- Orbits inside a ring of sixty 10 mm pins on a 340 mm circle, with a throw of 2 mm. It must step back by one lobe for each orbit.
- Two run in each unit, 180° out of step. One drawing must serve both.
- Each has half of a 40 mm space between bearing rings.
- Three needle cages, 56 mm outside and 20 mm wide, run directly in it, 120° apart on a 112.5 mm radius.
- Three posts of the output carrier, which turns with the disc, pass through it between the cages: radii 94 to 137 mm, ends 36.5 mm from the crank axes, corners R6 inside and R25 outside.
- A tube of up to 138 mm passes through the middle.
- Torque: 1,568 N m rated, 7,000 N m emergency. One pin takes up to about 1.6 kN at rated torque (estimate: some 11 pins share the load, at levers of 79 to 118 mm).
- 1,200 a year, in grease.

Sixty pins and a step of one lobe call for 59 lobes. Needles and pins run on the disc itself, so it is 16MnCr5: cut from plate, milled with stock, carburised, then ground on faces, bores and flanks.

Only the flanks carry, with 0.002 mm of relief. Tips and roots are cut back 0.3 and 0.5 mm, so they clear the pins without being ground.

The windows stand 2.5 mm off the posts; the orbit uses 2 mm of that. They leave 6 mm of steel round the needle bores, and 23 mm out to the lobe roots.

The lobes sit a quarter pitch off the first bore. Turned over, the disc is half a pitch out, which is what the opposed position needs. A 5 mm timing hole, countersunk on one face, shows the fitter which bore and which side.

At 19.8 mm thick, two discs leave 0.4 mm of end play. Six 9 mm holes hold the disc down for milling.

The part in CadQuery (millimetres):

```python
"""Cycloid disc."""

import math
import cadquery as cq

EDGE = 0.5
PINS, PIN_D, PIN_CIRCLE_D = 60, 10, 340
LOBES = PINS - 1
ECCENTRICITY = 2
STAGE_W = 40  # room for pins and discs between the main bearings
FLANK_RELIEF = 0.002  # the flanks carry, and are ground after hardening
FLANK_START, FLANK_END = 45, 110  # in degrees of a lobe from its root; at the start the curve turns from hollow to round
RUN_OUT, TIP_LAND = 2, 3.4  # the run-out ends in the root's hollow, which is its wheel relief
TIP_RELIEF, ROOT_RELIEF, ROOT_R = 0.3, 0.5, 4.4  # tips and roots are cut back, so that they clear the pins as hardened
DISC_D = PIN_CIRCLE_D - PIN_D + 2 * (ECCENTRICITY - TIP_RELIEF)
ROOT_CIRCLE_D = PIN_CIRCLE_D - PIN_D + 2 * (ROOT_R - ECCENTRICITY - ROOT_RELIEF)  # through the centres of the roots
LOBE_PHASE = 360 / LOBES / 4  # a quarter pitch, so that the same disc turned over runs opposite
TIMING_HOLE_D, TIMING_SINK_D, TIMING_R = 5, 8, 151
DISC_END_PLAY = 0.1
DISC_W = STAGE_W / 2 - 2 * DISC_END_PLAY
DISC_BORE = 156
FIXTURE_HOLE_D, FIXTURE_CIRCLE_D, FIXTURE_ANGLE = 9, 294, 9  # the disc is screwed down by these to be cut
WINDOW_GAP = ECCENTRICITY + 0.5
CRANKS, CRANK_R = 3, 112.5
POST_ID, POST_OD, POST_END_R, POST_CORNER_R = 188, 274, 36.5, 6
POST_OUTER_CORNER_R = 25  # leaves each disc a stiff haunch between its rim and its crank bores
NEEDLE_OD = 56


def polar(radius, angle):
    return radius * math.cos(math.radians(angle)), radius * math.sin(math.radians(angle))


def by_cranks(diameter, *angles):
    """Points on a circle, at these angles from each crank."""
    return [polar(diameter / 2, k * 360 / CRANKS + a) for k in range(CRANKS) for a in angles]


CRANK_POINTS = by_cranks(2 * CRANK_R, 0)
FIXTURE_POINTS = by_cranks(FIXTURE_CIRCLE_D, -FIXTURE_ANGLE, FIXTURE_ANGLE)


def sector(inside, outside, end_radius, corner_radius, outer_corner_radius):
    """The arc of a ring that lies between two cranks, with its middle on +x."""
    half = 180 / CRANKS

    def corner(radius):
        """Angle from the middle to where the ring's circle meets the round end."""
        cosine = (radius**2 + CRANK_R**2 - end_radius**2) / (2 * radius * CRANK_R)
        return half - math.degrees(math.acos(cosine))

    inner, outer = inside / 2, outside / 2
    a, b = corner(inner), corner(outer)
    end = math.hypot(CRANK_R, end_radius), half - math.degrees(math.atan2(end_radius, CRANK_R))
    return (
        cq.Sketch()
        .arc(polar(outer, -b), polar(outer, 0), polar(outer, b))
        .arc(polar(outer, b), polar(*end), polar(inner, a))
        .arc(polar(inner, a), polar(inner, 0), polar(inner, -a))
        .arc(polar(inner, -a), polar(end[0], -end[1]), polar(outer, -b))
        .assemble()
        .vertices("<X")
        .fillet(corner_radius)
        .reset()
        .vertices(">X")
        .fillet(outer_corner_radius)
        .reset()
    )


def post_outline(stock=0):
    return sector(POST_ID - 2 * stock, POST_OD + 2 * stock, POST_END_R - stock, POST_CORNER_R + stock, POST_OUTER_CORNER_R + stock)


def window_outline():
    return post_outline(WINDOW_GAP)


def lobe_point(turn, stock=0.0):
    """The curve of the disc's flanks (with stock: that far outside it). turn counts lobes, from the first root."""
    t = 2 * math.pi * turn / LOBES
    path = complex(*polar(PIN_CIRCLE_D / 2, math.degrees(t)))
    throw = complex(*polar(ECCENTRICITY, math.degrees(PINS * t)))
    normal = path - PINS * throw
    point = path - throw - normal / abs(normal) * (PIN_D / 2 + FLANK_RELIEF - stock)
    point *= complex(*polar(1, LOBE_PHASE))
    return cq.Vector(point.real, point.imag, 0)


def tip_point(lobe, along=0):
    """A point on the land of this lobe's tip, that far anticlockwise from its middle."""
    return cq.Vector(*polar(DISC_D / 2, LOBE_PHASE + (lobe + 0.5) * 360 / LOBES + math.degrees(2 * along / DISC_D)), 0)


def lobe_flank(lobe, side):
    """Run-out, curve and rounding of one flank, from root to tip; side is 1 for the lobe's anticlockwise one, -1 for the other."""
    curve = cq.Edge.makeSpline(
        [lobe_point(lobe + 0.5 + side * (0.5 - angle / 360)) for angle in range(FLANK_START, FLANK_END + 1, 5)]
    )
    start, end = curve.positionAt(0), curve.positionAt(1)
    run_out = cq.Edge.makeLine(start - curve.tangentAt(0) * RUN_OUT, start)
    rounding = cq.Edge.makeTangentArc(end, curve.tangentAt(1), tip_point(lobe, side * TIP_LAND / 2))
    return run_out, curve, rounding


rising, falling = ([lobe_flank(k, side) for k in range(LOBES)] for side in (-1, 1))
edges = []
for k in range(LOBES):
    edges.append(cq.Edge.makeLine(falling[k - 1][0].positionAt(0), rising[k][0].positionAt(0)))
    edges.extend(rising[k])
    edges.append(cq.Edge.makeThreePointArc(*[tip_point(k, along) for along in (-TIP_LAND / 2, 0, TIP_LAND / 2)]))
    edges.extend(reversed(falling[k]))
outline = cq.Wire.assembleEdges(edges)

disc = cq.Workplane("XY").newObject([outline]).toPending().extrude(DISC_W / 2, both=True)

bottom = cq.Workplane("XY", origin=(0, 0, -DISC_W / 2))
disc = disc.cut(bottom.polarArray(ROOT_CIRCLE_D / 2, LOBE_PHASE, 360, LOBES).circle(ROOT_R).extrude(DISC_W))
disc = disc.cut(bottom.circle(DISC_BORE / 2).extrude(DISC_W))

window = bottom.placeSketch(window_outline()).extrude(DISC_W)
for k in range(CRANKS):
    disc = disc.cut(window.rotate((0, 0, 0), (0, 0, 1), (k + 0.5) * 360 / CRANKS))

disc = disc.cut(bottom.pushPoints(CRANK_POINTS).circle(NEEDLE_OD / 2).extrude(DISC_W))
disc = disc.cut(bottom.pushPoints(FIXTURE_POINTS).circle(FIXTURE_HOLE_D / 2).extrude(DISC_W))

disc = (
    disc.edges("%CIRCLE")
    .filter(lambda e: abs(e.radius() - NEEDLE_OD / 2) < 1e-3)
    .chamfer(EDGE)
)
disc = (
    disc.faces("<Z")
    .workplane(origin=(TIMING_R, 0, -DISC_W / 2))
    .cskHole(TIMING_HOLE_D, TIMING_SINK_D, 90)
)

result = disc
```
